- Connects a small gearmotor to the spring arm that wipes a camera window.
- Datum: motor shaft axis at the window plate's outer face; x along the arm.
- Shaft: 4 mm, with a flat 0.5 mm deep on the −x side from z = 2, ending at z = 10.5.
- Arm: 0.4 mm spring strip with its underside at z = 9. It has a 4.2 mm hole on the axis and a 3.2 mm hole at x = 9.5.
- It sweeps 90° and must not touch the plate.
- Peak torque is 0.4 N m. The blade presses with 1.6 N, 44 mm from the axis.
- Rain, ice and sun.
- 200 a year.

Such a small part with a cross hole is quickly milled from a 6061 block; it is then tumbled and painted.

An 11 mm collar surrounds the shaft and starts at z = 1, so it turns 1 mm clear of the plate. Its 3.5 mm wall holds an M3 set screw that bears on the shaft's flat.

From z = 5 to 9 a tongue 7 mm wide runs out to x = 14 and supports the strip. The shaft's end passes through the strip and locates it; one M3 screw at x = 9.5 stops it turning. At peak torque that screw sees 0.4 / 0.0095 = 42 N, which 4 mm of thread in aluminium carries easily. The blade's pressure adds only 1.6 × 0.044 = 0.07 N m.

The model, in build123d:

```python
"""Wiper hub."""

from build123d import *

UP = (0, 0, 1)
DOWN = (0, 0, -1)
RIGHT = (-1, 0, 0)
WIPER_Z = (1, 5, 9)
WIPER_STUB = 14
WIPER_SCREW_X = 9.5
WIPER_W = 7


def rod(d, length, at, way=UP):
    return Solid.make_cylinder(d / 2, length, Plane(at, z_dir=way))


def drill(d, depth, spots, way=DOWN, point=False):
    for at in spots:
        add(rod(d, depth, at, way), mode=Mode.SUBTRACT)
        if point:
            add(Solid.make_cone(d / 2, 0, 0.3 * d, Plane(Vector(at) + Vector(way) * depth, z_dir=way)), mode=Mode.SUBTRACT)


def slab(sketch, z0, z1, mode=Mode.ADD, plane=Plane.XY):
    extrude(plane.offset(z0) * sketch, z1 - z0, dir=plane.z_dir, mode=mode)


def wiper_outline(length):
    with BuildSketch() as s:
        Circle(5.5)
        SlotCenterPoint(((length - WIPER_W / 2) / 2, 0), (length - WIPER_W / 2, 0), WIPER_W)
        fillet([v for v in s.vertices() if 2 < v.X < 6 and abs(v.Y) > 3], 4)
    return s.sketch


low, under, top = WIPER_Z
with BuildPart() as p:
    slab(wiper_outline(WIPER_STUB), under, top)
    add(rod(11, under - low, (0, 0, low)))
    drill(4, top, [(0, 0, top)])
    drill(3, top - under, [(WIPER_SCREW_X, 0, top)])
    drill(3, 6, [(0, 0, under)], RIGHT)

result = p.part
```
